- The turning body of an impact sprinkler: leads water to the nozzle and carries the arm.
- Datum: turning axis, z 0 at the supply socket's rim, x along the jet in plan.
- Spindle: M11 x 0.75, its 12.35 mm coned shoulder at z 14, its end at 26.2.
- Nozzle: M8 x 0.75, 12.6 mm over its corners, seated 10.5 mm along a line rising 23 degrees from z 29.5.
- Arm and washer: between z 41 and 66.6 on a pin along z, which is pressed into the body at both ends: 4 mm from z 67.4 to 75, 3.5 mm from z 37.8 to 41. The arm sweeps 118 degrees anticlockwise from x; its hammer strikes at x 11 to 16, y -5.2, z 44 to 46.
- Arm spring: 17.8 mm outside; its end rises at (-7.7, 3.8).
- Trip pin: 4 mm, through (-21, 9.4, 40), top leaning 8 degrees inward. Its levers stop on a 19 mm round stem below z 24.
- Flap bracket: 11.6 mm wide, outer face at y -7, held by a 3.5 mm rivet at x 18, z 51.5.
- 4.1 bar; millions of blows.
- 100,000 yearly.

Every position here hangs on the turning axis, and the blows pass from arm to stem, so one piece without joints is best. It is sand-cast in brass, then milled, drilled and tapped.

Two legs form a bridge round the arm. They stand in one plane, 24 degrees clockwise of the jet, which is also the parting, so the window between them needs no core. That angle puts the front leg beside the arm, where its flank can be the anvil. A milled face at y -5.2 leaves 6.1 mm of brass behind it.

The hub's seats at z 41 and 66.6 are milled from 1.5 mm of stock. The crown holds the pivot pin over 7.6 mm, and has a hole and a 1.6 mm deep groove for the spring's end. A slot 11.8 mm wide keeps the bracket from turning on its single rivet. The waterways are drilled: 10.2 mm up the stem, 7.2 mm behind the nozzle.

CAD program (FreeCAD, mm):

```python
"""Body."""

import FreeCAD as App
import Part
from FreeCAD import Vector
from math import radians, sin, tan

SPINDLE_D = 12.35
BODY_Z = 14
SPINDLE_THREAD = 11
BRIDGE_ANGLE = 24
JET_Z = 29.5
JET_ANGLE = 23
STEM_D, ELBOW_Z, SEAT_Z, BOSS_Z, BOSS_D, ROOF_Z, TOP_Z, TOP_D, LEG_FACE_Y = 19, 22.5, 41, 66.6, 13.5, 70.8, 75, 20, -11.3
STOCK, SEAT_L, ANVIL_Y, ANVIL_Z, ANVIL, SLOT_Y, SLOT_L = 1.5, 16, -5.2, 42, (20, 5, 8), -7, 20
STEM_BORES = [(SPINDLE_THREAD, 27.4), (10.2, 28.6)]  # thread and waterway: diameter, up to z
STEM = [(0, BODY_Z - STOCK - 0.8), (STEM_D / 2, BODY_Z - STOCK), (STEM_D / 2, ELBOW_Z)]
NOZZLE_BOSS = [(6.6, 0), (6.1, 11.5, 0.8)]
CROWN = [(0, BOSS_Z - STOCK), (BOSS_D / 2, BOSS_Z - 0.8), (BOSS_D / 2, ROOF_Z, 0.5), (TOP_D / 2, ROOF_Z + 0.3, 1),
         (TOP_D / 2, TOP_Z - 0.3, 1.5), (0, TOP_Z + 0.5)]
ELBOW = [(ELBOW_Z, 0, STEM_D / 2, STEM_D / 2), (25, 0.5, 10, 9.6), (28, 1.6, 11.1, 9.7), (31, 1.8, 11.3, 9.7), (34, 1.4, 10.9, 9.5),
         (37, 0.6, 9.9, 8.7), (39.5, 0.2, 7.9, 7.1), (41.8, 0, 4.4, 4.4)]
LEG_TOP = [((11, 69.3), (14, 72), 4.2, 2.6), ((9.2, 70.8), (11, 74.4), 4.6, 3.4), ((7, 71.1), (7.8, 74.6), 5.4, 4.8)]
FRONT_LEG = [((1.2, 36.4), (8.4, 28.4), 7.9, 4), ((3.4, 37.1), (10.8, 30.4), 7.7, 3.8), ((6.4, 38.4), (13.6, 34), 7.3, 3.6),
             ((9.7, 40.8), (17.2, 39), 6.8, 3.2), ((11.4, 44.5), (22.2, 44.8), 6.4, 4.4), ((11.4, 49.5), (26.5, 49.5), 6.6, 6),
             ((11.4, 53), (26.9, 53), 6.6, 6), ((11.4, 57.5), (23.8, 57.5), 6.2, 5), ((11.4, 62), (20.6, 62.4), 5.5, 3.8),
             ((11.4, 66.5), (17.2, 67.6), 4.7, 2.6), *LEG_TOP]
REAR_LEG = [((3.5, 37.5), (7, 31), 5.4, 4.6), ((6.5, 38.8), (10.3, 34), 4.8, 3.2), ((10, 41.2), (15.5, 38.6), 4.4, 2.4),
            ((11.4, 45), (20.5, 44), 4.8, 3.2), ((11.4, 51), (20.5, 51), 5, 3.2), ((11.4, 57), (19, 57), 5, 3),
            ((11.4, 62), (17.3, 62.4), 4.6, 2.6), ((11.4, 66.5), (15.7, 67.6), 4.2, 2.4), *LEG_TOP]
PIVOT_SEAT_D = 4
PIVOT_TIP_D = 3.5
PIVOT_FLOOR = 37.2
PIVOT_SPOT_D = 8
NOZZLE_SEAT = 10.5
NOZZLE_ROOM = 13
NOZZLE_L = 8
NOZZLE_THREAD = 8
NOZZLE_PORT = [(NOZZLE_THREAD, 10.4), (7.2, 16)]  # thread and waterway in the body: diameter, depth
ARM_COIL_R = 8.4
HOOK_R = 2
HOOK_AT = 167
SPRING_HOLE = 1.6
SPRING_GROOVE_L, SPRING_GROOVE_DEPTH = 4, 1.6  # sinks the arm spring's upper end into the crown's top
TRIP_X = -23
TRIP_Z = 40
TRIP_LEAN = 8
TRIP_BOSS_D = 8.6
TRIP_BOSS_H = 20.5
TRIP_BOSS = [(0, -STOCK), (TRIP_BOSS_D / 2, -1), (TRIP_BOSS_D / 2, TRIP_BOSS_H - 0.5, 2), (0, TRIP_BOSS_H)]
TRIP_SEAT_D = 4
TRIP_SEAT_DEPTH = 10
TRIP_SPOT_D = 11
BUSH_AT = 49
BRACKET_ANGLE = -6
BRACKET_W = 11.6
BRACKET_RIVET_X = -27.2
BRACKET_RIVET_GRIP = 5.5
BRACKET_HOLES, SLOT_W = [(0, 0, 5), (BRACKET_RIVET_X, 0, 3.6)], BRACKET_W + 0.2
X, Y, Z = Vector(1, 0, 0), Vector(0, 1, 0), Vector(0, 0, 1)
BRIDGE = App.Placement(Vector(), App.Rotation(Z, -BRIDGE_ANGLE))
JET = App.Placement(Vector(0, 0, JET_Z), App.Rotation(Y, 90 - JET_ANGLE))
TRIP = BRIDGE * App.Placement(Vector(TRIP_X, 0, TRIP_Z), App.Rotation(Y, TRIP_LEAN))
DEFLECTOR = (App.Placement(JET.multVec(Vector(0, SLOT_Y, BUSH_AT)), App.Rotation(X, 90))
             * App.Placement(Vector(), App.Rotation(Z, BRACKET_ANGLE)))
ANCHOR = (App.Placement(Vector(), App.Rotation(Z, HOOK_AT))
          * App.Placement(Vector(ARM_COIL_R, -HOOK_R, TOP_Z), App.Rotation()))  # the hole for the arm spring's upper end


def moved(shape, placement):
    shape = shape.copy()
    shape.Placement = placement * shape.Placement
    return shape


def cylinder(diameter, start, end, placement=App.Placement()):
    """A cylinder about the placement's z, from start to end."""
    return moved(Part.makeCylinder(diameter / 2, end - start, Vector(0, 0, start)), placement)


def outline(corners):
    """A closed wire in the xy plane; a corner's third number is its radius."""
    points = [Vector(corner[0], corner[1], 0) for corner in corners]
    bends = []
    for i, corner in enumerate(corners):
        point = points[i]
        if len(corner) < 3:
            bends.append([point])
            continue
        radius = corner[2]
        back = (points[i - 1] - point).normalize()
        ahead = (points[(i + 1) % len(points)] - point).normalize()
        half = back.getAngle(ahead) / 2
        reach = radius / tan(half)
        inward = (back + ahead).normalize()
        bends.append([point + back * reach, point + inward * (radius / sin(half) - radius), point + ahead * reach])
    edges = []
    start = bends[0][-1]
    for bend in bends[1:] + bends[:1]:
        edges.append(Part.LineSegment(start, bend[0]).toShape())
        if len(bend) == 3:
            edges.append(Part.Arc(*bend).toShape())
        start = bend[-1]
    return Part.Wire(edges)


def turned(profile):
    """A round body about z, closed square to the axis at both ends."""
    ends = [(0, z) for radius, z, *_ in (profile[-1], profile[0]) if radius]
    wire = moved(outline([*profile, *ends]), App.Placement(Vector(), App.Rotation(X, 90)))
    return Part.Face(wire).revolve(Vector(), Z, 360)


def lofted(wires):
    return Part.makeLoft(wires, True, False, False, 8)


def bridge_leg(rows):
    """Each section is skewed, so that its faces run along the jet while its widest line lies on the parting."""
    skew = tan(radians(BRIDGE_ANGLE))
    sections = []
    for (x0, z0), (x1, z1), away, toward in rows:
        across = Vector(x1 - x0, 0, z1 - z0)
        width = across.Length
        heel, toe = min(skew * away, 0.28 * width), width - 0.6
        section = [(0, 0), (heel, -away), (toe, skew * (toe - heel) - away), (width, 0), (0.86 * width, toward),
                   (0.3 * width, toward - 0.2 * width)]
        plane = App.Placement(Vector(x0, 0, z0), App.Rotation(X, across))
        sections.append(moved(outline([(x, y, min(1.1, width / 5)) for x, y in section]), plane))
    return lofted(sections)


def body_casting():
    elbow = lofted([Part.Wire([Part.Ellipse(Vector(x, 0, z), length, width).toShape()]) for z, x, length, width in ELBOW])
    stem = elbow.fuse(turned(STEM)).fuse(turned([(ELBOW[-1][2], ELBOW[-1][0]), (0, SEAT_Z + STOCK)]))
    rear_leg = moved(bridge_leg(REAR_LEG), App.Placement(Vector(), App.Rotation(Z, 180)))
    bridge = stem.fuse(bridge_leg(FRONT_LEG)).fuse(rear_leg)
    return (
        moved(bridge, BRIDGE)
        .cut(Part.makeBox(200, 50, 200, Vector(-100, LEG_FACE_Y - 50, -100)))
        .fuse(moved(turned(NOZZLE_BOSS), JET))
        .fuse(moved(turned(CROWN), BRIDGE))
        .fuse(moved(turned(TRIP_BOSS), TRIP))
    )


body = body_casting().cut(Part.makeBox(100, 100, BODY_Z, Vector(-50, -50, 0)))
body = body.cut(Part.makeCone(SPINDLE_D / 2, 0, SPINDLE_D / 2, Vector(0, 0, BODY_Z)))
for diameter, top in STEM_BORES:
    body = body.cut(cylinder(diameter, BODY_Z, top))

body = body.cut(cylinder(NOZZLE_ROOM, NOZZLE_SEAT, NOZZLE_SEAT + 3 * NOZZLE_L, JET))
for diameter, depth in NOZZLE_PORT:
    body = body.cut(cylinder(diameter, NOZZLE_SEAT - depth, NOZZLE_SEAT, JET))

# seats at both ends of the arm's hub
body = body.cut(Part.makeBox(SEAT_L, TOP_D, BOSS_Z - SEAT_Z, Vector(-SEAT_L / 2, -TOP_D / 2, SEAT_Z)))
body = body.cut(cylinder(PIVOT_TIP_D, PIVOT_FLOOR, SEAT_Z))
body = body.cut(cylinder(PIVOT_SPOT_D, TOP_Z, TOP_Z + STOCK))
body = body.cut(cylinder(PIVOT_SEAT_D, BOSS_Z, TOP_Z))

# the anvil that the arm strikes
body = body.cut(Part.makeBox(*ANVIL, Vector(STEM_D / 2, ANVIL_Y, ANVIL_Z)))

# the slot keeps the bracket from turning
rivet = DEFLECTOR * App.Placement(Vector(BRACKET_RIVET_X, 0, 0), App.Rotation())
slot = Part.makeBox(SLOT_L, SLOT_W, -SLOT_Y, Vector(-SLOT_L / 2, -SLOT_W / 2, SLOT_Y))
body = body.cut(moved(slot, rivet))
body = body.cut(cylinder(BRACKET_HOLES[1][2], 0, BRACKET_RIVET_GRIP, rivet))

body = body.cut(cylinder(TRIP_SPOT_D, -2 * STOCK, 0, TRIP))
body = body.cut(cylinder(TRIP_SEAT_D, 0, TRIP_SEAT_DEPTH, TRIP))

body = body.cut(cylinder(SPRING_HOLE, BOSS_Z - TOP_Z, 0, ANCHOR))
# the groove runs from the hole to a round end
r, floor = SPRING_HOLE / 2, -SPRING_GROOVE_DEPTH
left, right = Vector(-SPRING_GROOVE_L, r, floor), Vector(-SPRING_GROOVE_L, -r, floor)
round_end = Part.Arc(left, Vector(-SPRING_GROOVE_L - r, 0, floor), right).toShape()
sides = Part.makePolygon([right, Vector(0, -r, floor), Vector(0, r, floor), left])
groove = Part.Face(Part.Wire([round_end, *sides.Edges])).extrude(Vector(0, 0, SPRING_GROOVE_DEPTH + STOCK))
body = body.cut(moved(groove, ANCHOR))

result = body
Part.show(result)
```
